- Turning shaft of a direct-drive quadcopter motor, up to 11,000 rpm outdoors. Heights are from the motor's mounting face.
- Two bearings, bore 6 mm, at 6 to 11 and 28 to 33 mm. The shaft must slide in them, so that the preload reaches both.
- Preload: an O-ring, 6 × 1.5 mm, on the upper inner ring (8.9 mm outside), squeezed by 0.3 mm, which gives about 20 N.
- Rotor bell: bore 7.00 mm, from 36.5 to 42 mm, fixed to the shaft.
- Propeller: hub 13 mm high on the bell, bore 6 H7, then an M6 locknut 8 mm high.
- Below the lower bearing: a 1 mm shim and a washer, held by an M3 × 6 screw in the shaft's end.
- Load: 62 N of lift. Drive torque goes straight from bell to propeller.
- 8,000 a year.

The shaft must slide in its bearings without wearing, so it is 420 stainless: turned soft, hardened, then ground on the journal and bell seat. The journal is 5.995 mm.

An 8.6 mm collar starts at 34.2 mm, which leaves 1.2 mm above the bearing for the 1.5 mm O-ring. It is smaller than the inner ring, so it presses on nothing that stands still. Its upper face is the stop for the bell, which is pressed on a 7.03 mm seat.

Above that, a 5.98 mm stud centres the propeller and takes the M6 nut. It ends at 65 mm, 2 mm past the nut, so two threads stand out of the locking insert.

The lower end stops at 5 mm, level with the shim's underside, so the washer clamps against the shaft and carries the lift. It is tapped M3 for 6.5 mm; lift and preload, 82 N together, add only about 16 MPa in that screw.

The model, in CadQuery:

```python
"""Shaft. Journal, collar, press seat for the bell, and the M6 propeller stud."""

import cadquery as cq

EDGE_BREAK = 0.3
BEARING_BORE = 6
BEARING_W = 5
JOURNAL_PLAY = 0.005  # the g5 journal slides, so that the O-ring preloads both bearings
BEARING_ZS = (6, 28)
BASE_H = BEARING_ZS[1] + BEARING_W
BELL_CEILING = 36.5
SEAT_Z = 42
SHAFT_TIP, COLLAR_D, SHAFT_SEAT_D, SHAFT_PRESS = 65, 8.6, 7, 0.03
STUD_D = 6
STUD_PLAY = 0.02
SHAFT_TAPPED = 6.5
SHAFT_DRILLED = 9
SHIM_T = 1
ORING_CORD = 1.5
ORING_SQUEEZE = 0.3
SHAFT_Z, COLLAR_Z = BEARING_ZS[0] - SHIM_T, BASE_H + ORING_CORD - ORING_SQUEEZE


def section(points):
    """Half the section of a round piece, as (radius, height)."""
    return cq.Workplane("XZ").polyline(points).close()


c, journal, seat, stud = EDGE_BREAK, (BEARING_BORE - JOURNAL_PLAY) / 2, (SHAFT_SEAT_D + SHAFT_PRESS) / 2, (STUD_D - STUD_PLAY) / 2
shape = section([(0, SHAFT_Z + SHAFT_DRILLED + 0.75), (1.25, SHAFT_Z + SHAFT_DRILLED), (1.25, SHAFT_Z + SHAFT_TAPPED), (1.5, SHAFT_Z + SHAFT_TAPPED), (1.5, SHAFT_Z),
                 (journal - c, SHAFT_Z), (journal, SHAFT_Z + c), (journal, COLLAR_Z), (COLLAR_D / 2, COLLAR_Z), (COLLAR_D / 2, BELL_CEILING), (seat, BELL_CEILING),
                 (seat, SEAT_Z - 1), (stud, SEAT_Z - 0.2), (stud, SHAFT_TIP - 0.7), (stud - 0.7, SHAFT_TIP), (0, SHAFT_TIP)])
shaft = shape.revolve(360, (0, 0, 0), (0, 1, 0))

result = shaft
```
